- The return bend of a trumpet's tuning slide, which the player pulls by a knob.
- Two sleeves receive it: parallel, 20 mm between centres, faces level, each with a 12.1 mm bore and 4 mm free depth. Soft-soldered.
- The knob stands on the player's right, square to the plane of the bend and at its crown. Its foot is 6.5 mm across, with a peg 2.95 mm in diameter and 1 mm long.
- Pull on the knob: up to 10 N along the sleeves, against stiff grease.
- Inside: warm, wet breath at up to 0.2 bar; adjoining bore about 11 mm.
- One for each of 500 instruments a year.

Sleeves 20 mm apart leave a 10 mm bend radius. That is less than 0.8 of the 13 mm body, so tube would thin badly on the outside of the bend. A lost-wax brass casting keeps a 1 mm wall round an 11 mm bore.

The ends are machined together into parallel spigots, 12 mm outside and 4 mm long, with shoulders that meet the sleeves. Their bore is 10.4 mm, because cutting the outside down would otherwise leave too little wall.

A round tube gives a knob no flat to stand on, so a 6.5 mm pad is cast on the side of the crown, its face 8 mm from the bend's centre plane. It has a 3 mm hole, 1 mm deep, for the peg. The pad's extra height keeps the drill point out of the air way.

The model, in CadQuery:

```python
"""Crook."""

from math import radians, tan
import cadquery as cq

TUBE = 12
BORE = 11
LAP = 4
KNUCKLE = 13
SPIGOT_BORE, SPIGOT_CONE = 10.4, 0.5  # a cut spigot keeps a wall of 0.8; a cone behind its shoulder leads into it
LOOP_Y = (37, 57)
DRILL_POINT = 118
CROOK_R = (LOOP_Y[1] - LOOP_Y[0]) / 2
CROOK_END = 1
KNOB_FOOT = 6.5
PAD = 8
PEG = 3
PEG_LENGTH = 1

CROOK_PATH = (
    cq.Workplane("XY")
    .moveTo(-CROOK_END, -CROOK_R)
    .lineTo(0, -CROOK_R)
    .threePointArc((CROOK_R, 0), (0, CROOK_R))
    .lineTo(-CROOK_END, CROOK_R)
    .wire()
)


def rod(path, d):
    return cq.Workplane("YZ", origin=(-CROOK_END, -CROOK_R, 0)).circle(d / 2).sweep(path)


def point(d):
    return d / 2 / tan(radians(DRILL_POINT / 2))


def drilling(d, length):
    """A drilled hole: full size from z = 0 upward, its point below."""
    return (
        cq.Workplane("XZ")
        .polyline([(0, -point(d)), (d / 2, 0), (d / 2, length), (0, length)])
        .close()
        .revolve(360, (0, 0, 0), (0, 1, 0))
    )


def spigot(length=LAP):
    """The end that goes into a sleeve, from its shoulder at x = 0 towards -x."""
    return (
        cq.Workplane("XY")
        .polyline([
            (SPIGOT_CONE, BORE / 2),
            (SPIGOT_CONE, TUBE / 2),
            (-length, TUBE / 2),
            (-length, SPIGOT_BORE / 2),
            (0, SPIGOT_BORE / 2),
        ])
        .close()
        .revolve(360, (0, 0, 0), (1, 0, 0))
    )


knob_pad = cq.Workplane("XY", origin=(CROOK_R, 0, 0)).circle(KNOB_FOOT / 2).extrude(PAD)

# the bore also clears the foot of the pad out of the tube
body = rod(CROOK_PATH, KNUCKLE).union(knob_pad).cut(rod(CROOK_PATH, BORE))

for y in (-CROOK_R, CROOK_R):
    body = body.union(spigot().translate((-CROOK_END, y, 0)))

result = body.cut(drilling(PEG, PEG_LENGTH).translate((CROOK_R, 0, PAD - PEG_LENGTH)))
```
